A gas sensor stands on the deck of a fire robot and needs a hard cap that lets air in but keeps off direct spray, heat and knocks from ahead. 60 a year.

Measured from the sensor's axis at the deck:
- Sensor: 50 mm in diameter, 70 mm high.
- Deck: 3 mm sheet. Two M5 × 14 screws come up through it, 40 mm ahead of the axis and 40 mm behind.
- Inboard, a welded wall is 52 mm away, and its seam needs 5 mm.
- Outboard, the deck slopes down at 45° from 26 mm on, and a tube's surface is 49 mm away at a height of 36 mm.
- Height free to 140 mm, where a cable crosses.
- Air enters from behind, away from the fire, through at least 250 mm².
- Water that gets in must run out.
- Hoses and falling debris may strike it.

Its neighbours leave a radius of 47 mm, and the screws sit at 40 mm, so I make a thick round cup, 92 mm outside and 68 mm inside. Its 12 mm wall has the M5 threads in its middle, 12 mm deep. The sensor has 9 mm of air round it and 18 mm above.

At 60 a year it is turned from 6061 bar, which needs no tooling and stands knocks. Above 92 mm the outside tapers to 60 mm at a height of 126 mm, so debris slides off. The top stays solid.

Four 10 mm holes in a row let in air, 314 mm² in all. They point backward but 30° to the inboard side; straight back, the lowest would cut into the rear screw's thread.

Outboard, the rim overhangs the deck's slope. That leaves a low gap under the bore where water drains, at the price of some spray from below.

CAD program (OpenSCAD, mm):

```openscad
// Sensor cover.

$fn = 192;

SIDES = [-1, 1];  // behind, ahead
SENSOR_D = 92;
SENSOR_SCREW = 40;
// air reaches the sensor from behind
VENT_D = 10;
VENT_ANGLE = 150;
VENT_Z = [10, 28, 46, 64];

SCREW_D = 5;
SCREW_PITCH = 0.8;
SCREW_DEPTH = 12;
CHAMFER = 0.5;
eps = 0.01;

// Blind threads, drilled three pitches deeper.
module tapped(d, pitch, depth) {
    translate([0, 0, -eps]) {
        cylinder(d = d, h = depth + eps);
        cylinder(d = d - pitch, h = depth + 3 * pitch + eps);
    }
}

SENSOR_COVER = [
    [68 / 2, 0],
    [SENSOR_D / 2 - CHAMFER, 0],
    [SENSOR_D / 2, CHAMFER],
    [SENSOR_D / 2, 92],
    [60 / 2, 126],
    [0, 126],
    [0, 88],
    [68 / 2, 88]
];

difference() {
    rotate_extrude() polygon(SENSOR_COVER);

    for (s = SIDES)
        translate([s * SENSOR_SCREW, 0, 0])
            tapped(SCREW_D, SCREW_PITCH, SCREW_DEPTH);

    for (z = VENT_Z)
        translate([0, 0, z])
            rotate([0, 90, VENT_ANGLE])
                cylinder(d = VENT_D, h = 50);
}
```
